An electric linear actuator steers our rocket engine. Design its rear cover, which also passes the whole actuator force to a bought rod end.

Datum is the housing's rear face. The housing is 62 mm outside and 50.05 mm inside, with four M3 threads on a 28 mm radius. The rod end's eye must lie on the axis, 48 mm behind the datum. Its M10 stud reaches 48 mm from the eye, and thread starts 19 mm from the eye. A 5 mm jam nut locks it.

Inside, a flat round encoder, 30 mm across, is bonded to your part with its back face 3 mm inside the datum. The stud must not touch it.

Peak load is 2.4 kN, push or pull, at the drive's limit. Dust and engine heat. Two a year.

The rod end fixes the length. Its thread starts 19 mm from the eye and the jam nut takes 5, so the cap's end face lies 24 mm from the eye, which is also 24 mm behind the datum. The stud then has 24 mm of thread in aluminium and ends 3 mm short of the encoder.

The cap is turned from 6061 bar in two chuckings. A spigot of 49.96 mm, 3 mm long, centres it in the housing and gives the encoder its seat. The M10 thread goes right through on the same axis.

Four M3 screws share 2.4 kN, 600 N each or about 120 MPa, well within stainless screws. The flange is 8 mm thick. From it a cone narrows from 36 to 22 mm, which leads the load from the screws to the thread without a sharp step and saves mass.

CAD program (OpenSCAD, mm):

```openscad
// Actuator cap.

$fn = 180;

QUARTERS = [0, 90, 180, 270];
CLEAR_3 = 3.4;
EDGE = 0.5;  // lead-in chamfer
PIN = 10;
EYE_OUT = 24;
DRIVE_R = 31;
STATOR_R = 25;
REAR_BOLT_R = 28;
CAP_T = 8;
CAP_SPIGOT = 3;
eps = 0.01;

function corner(p) = [p[0], p[1]];

function toward(here, other, distance) =
    here + (other - here) / norm(other - here) * distance;

// The face to revolve about z, from corners [r, z]; a third number chamfers that corner.
module half_section(points) {
    n = len(points);
    polygon([
        for (k = [0 : n - 1])
            let (here = corner(points[k]))
            if (len(points[k]) == 3)
                each [
                    for (other = [points[(k + n - 1) % n], points[(k + 1) % n]])
                        toward(here, corner(other), points[k][2])
                ]
            else
                here
    ]);
}

module rear_screws() {
    for (azimuth = QUARTERS)
        rotate(azimuth + 45)
            translate([0, -REAR_BOLT_R, -CAP_T - eps])
                cylinder(d = CLEAR_3, h = CAP_T + 2 * eps);
}

module cap() {
    difference() {
        rotate_extrude()
            half_section([
                [PIN / 2, CAP_SPIGOT],
                [PIN / 2, -EYE_OUT],
                [11, -EYE_OUT, EDGE],
                [18, -CAP_T],
                [DRIVE_R, -CAP_T, 1],
                [DRIVE_R, 0],
                [STATOR_R - 0.02, 0],
                [STATOR_R - 0.02, CAP_SPIGOT, EDGE]
            ]);
        rear_screws();
    }
}

cap();
```
